A relay that plugs into a harness socket needs a housing that also hangs it from a flat panel on its +y side, by one M5 screw with a 10 mm washer. Heights are from the base's outer face. The base has a flange of 25.5 x 26.3 mm up to z = 1.6, then a plug of 22.5 x 24.1 mm up to 3.6; catches 14 mm long reach x = ±11.61 at z = 2.7. The yoke's flat top, 19 mm wide, lies at z = 21.3 and must not lift; a rivet head 4.8 mm across stands 0.4 mm above it at x = 0, y = 0.4. The other contents stay within x = ±10.9 and y = -10.5 to 11.8. Removing the socket pulls with 150 N along -z, in splashes and oil at -40 to 85 °C. There is room for 30 x 30 mm, and for 45 mm of height. Volume: 1,000,000 a year.

The screw holds this piece and the socket pulls on the base, so the full 150 N crosses the snap joint. Two recesses 0.23 mm deep take the base's catches. They are shallow enough to strip off the mould's core, which saves moving steel inside. The walls around them are 1.4 mm thick, the others 1 mm.

PBT-GF30 takes up little water, so the fit stays close in damp. The walls have 1° of draft.

The tab is 16.4 mm wide and 2 mm thick, with a 5.3 mm hole at z = 32. Beside the hole about 19 mm² remains, so 150 N gives 8 MPa of plain tension. The pull acts some 12 mm to one side of the tab, which bends its root; two gussets brace it there. They stand 10.8 mm apart, clear of the washer.

Two ribs under the roof end 0.1 mm above the yoke. At x = ±4.5 they pass the rivet head.

The model, in FreeCAD:

```python
"""Cover."""

from math import radians, tan
import FreeCAD as App
import Part
from FreeCAD import Vector

WIDTH, DEPTH, HEIGHT, DRAFT, FINE_DRAFT = 25.5, 26.3, 23, 1, 0.5
WALL, CATCH_WALL = 1, 1.4  # the two walls that take the catches are thicker
CORNER_R, TOP_R, RIM_R, RIM_LEAD_IN = 2, 1.6, 0.4, 0.3
TAB_W, TAB_T, TAB_END, TAB_R = 16.4, 2, 38.2, 1
TAB_PANEL_W, TAB_PANEL_DEPTH = 11.4, 0.15
TAB_HOLE_D, TAB_HOLE_Z = 5.3, 32  # for an M5 screw
GUSSET_T, GUSSET_L, GUSSET_REACH, GUSSET_X = 1.2, 8, 10, 6  # brace the tab on each side of an M5 washer
KEEPER_X, KEEPER_T, KEEPER_L, KEEPER_PLAY = 4.5, 0.8, 10, 0.1  # two ribs under the roof keep the yoke down
FLANGE_T = 1.6
FLOOR = 3.6
CATCH_L, CATCH_Z, CATCH_HOLD, CATCH_SLOPE, CATCH_LAND, CATCH_PLAY = 14, 2.7, 0.23, 20, 0.1, 0.2  # the base's catches, and the play of their recesses
YOKE_TOP = 21.3
CORE_Y = 0.4
CATCH_X = WIDTH / 2 - CATCH_WALL - (CATCH_Z - FLANGE_T) * tan(radians(DRAFT)) + CATCH_HOLD


def catches(tip, play=0):
    """The base's two catches or, with play, their recesses in the cover, shallow enough to strip off its core."""
    root, slope = CATCH_X - 2 * CATCH_HOLD, tan(radians(CATCH_SLOPE))
    y = -CATCH_L / 2 - play
    points = [
        Vector(root, y, CATCH_Z + (root - CATCH_X) * slope),
        Vector(tip, y, CATCH_Z + (tip - CATCH_X) * slope),
        Vector(tip, y, CATCH_Z + CATCH_LAND + play),
        Vector(root, y, FLOOR + play),
    ]
    catch = Part.Face(Part.makePolygon(points + points[:1])).extrude(Vector(0, -2 * y, 0))
    return catch.fuse(catch.mirror(Vector(0, 0, 0), Vector(1, 0, 0)))


def drafted_block(width, depth, radius, height):
    """A block with rounded corners that stands on the flange and narrows upwards."""
    x, y = width / 2 - radius, depth / 2 - radius
    top_radius = radius - height * tan(radians(DRAFT))
    wires = []
    for z, r in ((FLANGE_T, radius), (FLANGE_T + height, top_radius)):
        arcs = [
            Part.makeCircle(r, Vector(cx, cy, z), Vector(0, 0, 1), angle, angle + 90)
            for cx, cy, angle in ((x, y, 0), (-x, y, 90), (-x, -y, 180), (x, -y, 270))
        ]
        edges = []
        for arc, following in zip(arcs, arcs[1:] + arcs[:1]):
            start = arc.valueAt(arc.LastParameter)
            end = following.valueAt(following.FirstParameter)
            edges += [arc, Part.makeLine(start, end)]
        wires.append(Part.Wire(edges))
    return Part.makeLoft(wires, True, True)


def edges_at(shape, z):
    """The edges of a shape that lie at height z."""
    return [e for e in shape.Edges if all(abs(v.Z - z) < 1e-4 for v in e.Vertexes)]


back = DEPTH / 2 - (HEIGHT - TOP_R - FLANGE_T) * tan(radians(DRAFT))
cover = drafted_block(WIDTH, DEPTH, CORNER_R, HEIGHT - FLANGE_T)
cover = cover.makeFillet(TOP_R, edges_at(cover, HEIGHT))
cover = cover.makeFillet(RIM_R, edges_at(cover, FLANGE_T))

# mounting tab, flush with the wall on the +y side
tab_l = TAB_END - HEIGHT + TOP_R
inset = tab_l * tan(radians(FINE_DRAFT))
tab = Part.makeWedge(
    -TAB_W / 2, 0, -TAB_T / 2, -TAB_T / 2 + inset, -TAB_W / 2 + inset,
    TAB_W / 2, tab_l, TAB_T / 2, TAB_T / 2 - inset, TAB_W / 2 - inset,
)
tab.rotate(Vector(0, 0, 0), Vector(1, 0, 0), 90)
tab.translate(Vector(0, back - TAB_T / 2, HEIGHT - TOP_R))
tab = tab.makeFillet(
    TAB_R,
    [e for e in edges_at(tab, TAB_END) if abs(e.Vertexes[0].X - e.Vertexes[1].X) < 1e-4],
)
panel = Part.makeBox(
    TAB_PANEL_W, 2 * TAB_PANEL_DEPTH, TAB_END, Vector(-TAB_PANEL_W / 2, -TAB_PANEL_DEPTH, 0)
)
panel.rotate(Vector(0, 0, 0), Vector(1, 0, 0), -FINE_DRAFT)
panel.translate(Vector(0, back - TAB_T, HEIGHT))
tab_hole = Part.makeCylinder(
    TAB_HOLE_D / 2, 2 * DEPTH, Vector(0, -DEPTH, TAB_HOLE_Z), Vector(0, 1, 0)
)
cover = cover.fuse(tab).removeSplitter().cut(panel).cut(tab_hole)

for x in (-GUSSET_X, GUSSET_X):
    foot = GUSSET_REACH + TAB_T / 2
    y = back - TAB_T / 2
    bottom = Part.makePlane(GUSSET_T, foot, Vector(x - GUSSET_T / 2, y - foot, HEIGHT))
    top = Part.makePlane(
        GUSSET_T * 0.8, TAB_T / 2, Vector(x - GUSSET_T * 0.4, y - TAB_T / 2, HEIGHT + GUSSET_L)
    )
    gusset = Part.makeLoft([bottom.OuterWire, top.OuterWire], True)
    cover = cover.fuse(gusset)

core = drafted_block(
    WIDTH - 2 * CATCH_WALL, DEPTH - 2 * WALL, CORNER_R - WALL, HEIGHT - FLANGE_T - WALL
)
core = core.makeFillet(TOP_R - WALL, edges_at(core, HEIGHT - WALL))
cover = cover.cut(core).removeSplitter()
rim = min(cover.Faces, key=lambda face: face.CenterOfMass.z)
inner_wire = min(rim.Wires, key=lambda wire: wire.Length)
cover = cover.makeChamfer(RIM_LEAD_IN, inner_wire.Edges)
cover = cover.cut(catches(CATCH_X, CATCH_PLAY))

keeper_z = YOKE_TOP + KEEPER_PLAY
keepers = [
    Part.makeBox(
        KEEPER_T, KEEPER_L, HEIGHT - WALL - keeper_z,
        Vector(x - KEEPER_T / 2, CORE_Y - KEEPER_L / 2, keeper_z),
    )
    for x in (-KEEPER_X, KEEPER_X)
]
result = cover.multiFuse(keepers).removeSplitter()
Part.show(result)
```
